Wheels and bin arms of our rover bolt to the same hollow axle, and each needs something that centres it while the screws go in. One piece should serve both. Six per rover, twelve a year.

Take the axle's end face as datum. The axle has a 46 mm bore. On a wheel, a 2.5 mm plate with a 56 mm hole lies on that face, followed by a spacer with a straight 70 mm bore. On an arm, a 3 mm wall with a 56 mm hole lies there; behind it the space is open, but screw heads stand outside a 76 mm circle.

The piece stays with the wheel or arm when that comes off. Screws and dowels carry the working loads, so it only guides a wheel of a few kilograms.

Three diameters do the job, so this is a turned piece, made from 6061 tube because it carries only the weight of a wheel being fitted.

The nose is 45.95 mm, 0.05 under the axle's bore, and 6 mm long with a 1 mm chamfer to find the hole. The middle step, 55.7 mm, passes the 56 mm hole in either plate. The head is 69.9 mm, which leaves a glue line in the wheel's 70 mm spacer and clears the arm's screw heads by 3 mm a side.

The step is 3 mm long to suit the thicker of the two plates. On an arm the head's shoulder is bonded to the wall; on a wheel it stands 0.5 mm clear of the plate, and the 7 mm long head is bonded in the spacer's bore. A 40 mm bore leaves a wall of about 3 mm at the nose.

CAD program (OpenSCAD, mm):

```openscad
// Pilot ring. Centres a wheel or a bin arm in its axle

$fn = 180;

SLIP = 0.05;
BOND = 0.1;
HUB_HOLE = 56;
SPACER_BORE = 70;
AXLE_BORE = 46;
BOOM_WALL = 3;

nose = AXLE_BORE - SLIP;
step = HUB_HOLE - 0.3;
head = SPACER_BORE - BOND;

function toward(from, to, distance) = from + (to - from) / norm(to - from) * distance;

// Half of a round piece, from corners [diameter, z] or [diameter, z, chamfer].
module half_section(corners) {
    n = len(corners);
    spots = [for (c = corners) [c[0] / 2, c[1]]];
    outline = [
        for (k = [0 : n - 1])
            let (beside = [spots[(k + n - 1) % n], spots[(k + 1) % n]])
            each len(corners[k]) > 2
                ? [for (other = beside) toward(spots[k], other, corners[k][2])]
                : [spots[k]]
    ];
    polygon(outline);
}

rotate_extrude()
    half_section([
        [40, -6, 0.5],
        [nose, -6, 1],
        [nose, 0],
        [step, 0, 0.4],
        [step, BOOM_WALL],
        [head, BOOM_WALL],
        [head, 10, 0.5],
        [40, 10, 0.5]
    ]);
```
